In a robot's hip, a pitch axis and a roll axis cross. The pitch servo sits at the crossing, and this part, in front of it, carries the free end of the roll hinge. Datum: the crossing, with distances forward and down.

- Servo: M2 threads in both flanks, ±16 mm from the middle; they lie 13.5 forward, and 6.5, 14.5 and 22.5 down. Its front face is 12.25 forward. The threads sit in tabs that stand out to 15.8 forward, with 22.6 mm free between the two flanks' rows.
- On one flank a horn of radius 11 turns about the pitch axis, from 16 to 20.5 mm out. A fork's arms sweep past, beyond 19.7 mm on that flank and 20.5 mm on the other.
- Roll hinge: a bush, 8 mm across, stands on this part at 18.2 forward, on the roll axis. Its M3 screw reaches 4 mm in. The roll fork's arm turns on the bush, from 19 mm forward.
- The bush carries up to about 30 N across its axis.
- The ankle has the same joint upside down.

In all, 160 a year.

The only firm hold is the row of threads on each flank of the servo. The plate is therefore a clasp: a web 2.2 mm thick across the front, and a strap nearly 3 mm thick along each flank. Its mouth is 32.1 mm wide, for the servo's 32.

Space at the flanks is tight. The straps end at 19 mm, 0.7 mm inside the fork's sweep, so the M2 heads are sunk 1.7 mm. The strap's upper corner is cut off by 2 mm. That leaves 11.2 mm to the pitch axis, against the horn's 11; the full corner would lie at 10.6 mm and foul it.

The roll axis runs above the straps, so a boss 22 mm across rises there. It is 5.6 mm deep, which leaves 0.35 mm to the servo's face and room for a brass M3 insert. A nut could not be reached there.

It is sintered in PA12 on its edge, so that web and straps lie in the layers and don't bend across them.

The part in CadQuery (millimetres):

```python
"""Idler plate. Clasps the pitch servo's front tabs and carries the roll axis's idler; the origin is where the two axes cross."""

import cadquery as cq

M2_HOLE = 2.3
M2_SEAT = 4.4
M2_SEAT_DEPTH = 1.7
M3_INSERT = 4
LEAD_IN = 0.5
AX_FACE = 16
TAB_X = 13.5
TAB_Y = (6.5, 14.5, 22.5, 30.5)
EAR_T = 3
EAR_PLAY = 0.05
PLATE_H = 24
PLATE_EDGE = 10.3
PLATE_CORNER = 2
IDLER_FACE, IDLER_BOSS_D, IDLER_BOSS_END, IDLER_BEVEL, IDLER_NOTCH = 18.2, 22, 12.6, 1.2, (3.6, 6)


def front(y):
    """The plane at y that looks towards -y; its axes are x and z."""
    return cq.Workplane("XZ", origin=(0, y, 0))


def side(x):
    """The plane at x that looks towards +x; its axes are y and z."""
    return cq.Workplane("YZ", origin=(x, 0, 0))


def mirrored(half):
    """A closed outline from the half of it that has x > 0."""
    return half + [(-x, y) for x, y in reversed(half)]


def mouth(z, half, floor, rim):
    """The outline at z of a room between two cheeks, from floor to rim, with a lead-in at the rim."""
    corners = mirrored([(half, floor), (half, rim - LEAD_IN), (half + 2 * LEAD_IN, rim + LEAD_IN)])
    return cq.Workplane("XY", origin=(0, 0, z)).polyline(corners).close()


def tab_strap(way, far):
    """The outline of a strap over three tabs of a servo: from its free edge, which clears the horn, out to far."""
    top, bottom = PLATE_H / 2 - TAB_Y[1], -PLATE_H / 2 - TAB_Y[1]
    corners = [(PLATE_EDGE, top - PLATE_CORNER), (PLATE_EDGE + PLATE_CORNER, top), (far, top), (far, bottom), (PLATE_EDGE + PLATE_CORNER, bottom), (PLATE_EDGE, bottom + PLATE_CORNER)]
    return [(way * u, z) for u, z in corners]


inside, outside = AX_FACE + EAR_PLAY, AX_FACE + EAR_T
tabs = [(-TAB_X, -y) for y in TAB_Y[:3]]

plate = (
    side(0)
    .polyline(tab_strap(-1, IDLER_FACE))
    .close()
    .extrude(outside, both=True)
    .edges("|Z and <Y")
    .chamfer(IDLER_BEVEL)
    .cut(mouth(-TAB_Y[1], inside, -AX_FACE, -PLATE_EDGE).extrude(PLATE_H / 2, both=True))
    .union(front(-IDLER_FACE).circle(IDLER_BOSS_D / 2).circle(M3_INSERT / 2).extrude(IDLER_BOSS_END - IDLER_FACE))
    .cut(
        front(-IDLER_FACE)
        .pushPoints([(s * outside, -TAB_Y[1]) for s in (-1, 1)])
        .rect(*IDLER_NOTCH)
        .extrude(-IDLER_NOTCH[0] / 2)
    )
    .cut(side(0).pushPoints(tabs).circle(M2_HOLE / 2).extrude(outside, both=True))
)
for way in (-1, 1):
    plate = plate.cut(side(way * outside).pushPoints(tabs).circle(M2_SEAT / 2).extrude(-way * M2_SEAT_DEPTH))

result = plate
```
